- Stay between a turret's thin cover and the gas-valve plate that stands behind it.
- Datum: the outer face of the cover's flat back, 1.2 mm stainless sheet.
- The valve plate, 3 mm thick, stands parallel to it, 15 mm away.
- An M5 x 12 cap screw comes through the plate, square to it, and must be removable so that the cover lifts off.
- The valve group weighs about 4.5 kg. Its foot is fixed separately, so this part only steadies its upper half, in any position including upside down.
- Outdoors, with heat and sparks nearby.
- Four a year.

The sheet is too thin to hold a thread, so the thread needs a body of its own that bridges the gap. A short round boss of 304 welds to the stainless back without a change of metal and needs no coating outdoors.

It is cut from 14 mm bar, faced to 15 mm so that the plate rests on it without being bent, then drilled and tapped M5 right through. The M5 x 12 screw passes 3 mm of plate and leaves 9 mm in the thread, nearly two diameters. The wall round the thread is 4.5 mm.

The load is light: even the whole 45 N on one screw is far below what an M5 carries. Both ends have a 0.5 mm chamfer. The part is the same from either end, so it can't be welded on the wrong way round.

The model, in build123d:

```python
"""Can boss."""

from functools import cache
from itertools import pairwise
from build123d import *

POST_D = 14
CAN_BACK = 85
PLATE_Y = 100
LEAD_IN = 0.5


def facing(at, way):
    """A place whose z points along way."""
    return Location(Plane(origin=at, z_dir=way))


def outline(points, plane=Plane.XY):
    """A polygon; a third figure at a corner rounds it."""
    with BuildSketch() as sketch:
        Polygon(*counterclockwise([p[:2] for p in points]), align=None)
        for p in points:
            if len(p) > 2:
                fillet(sketch.vertices().sort_by_distance(p[:2])[0], p[2])
    return plane * sketch.sketch


def counterclockwise(points):
    return points if sum(a[0] * b[1] - a[1] * b[0] for a, b in pairwise([*points, points[0]])) > 0 else points[::-1]


def profile(*points):
    """Half a section (r, z) to revolve about z; a third figure at a corner chamfers it."""
    corners = []
    for before, p, after in zip((points[-1], *points), points, (*points[1:], points[0])):
        here = Vector(p[:2])
        corners += [tuple(here + (Vector(q[:2]) - here).normalized() * p[2])[:2] for q in (before, after)] if len(p) > 2 else [p]
    return outline(corners, Plane.XZ)


@cache
def spun(*points):
    with BuildPart() as body:
        revolve(profile(*points), Axis.Z)
    return body.part


def cut(tool, places):
    """Takes the tool out of the piece being built; its z points out of the face."""
    with Locations(*places):
        add(tool, mode=Mode.SUBTRACT)


def plain(d, depth):
    return spun((0, 0), (d / 2, 0), (d / 2, -depth), (0, -depth))


def on_face(z, points, way=1):
    return [facing((x, y, z), (0, 0, way)) for x, y in points]


with BuildPart() as boss:
    revolve(profile((0, 0), (POST_D / 2, 0, LEAD_IN), (POST_D / 2, PLATE_Y - CAN_BACK, LEAD_IN), (0, PLATE_Y - CAN_BACK)), Axis.Z)
    cut(plain(5, PLATE_Y - CAN_BACK), on_face(PLATE_Y - CAN_BACK, [(0, 0)]))

result = boss.part
```
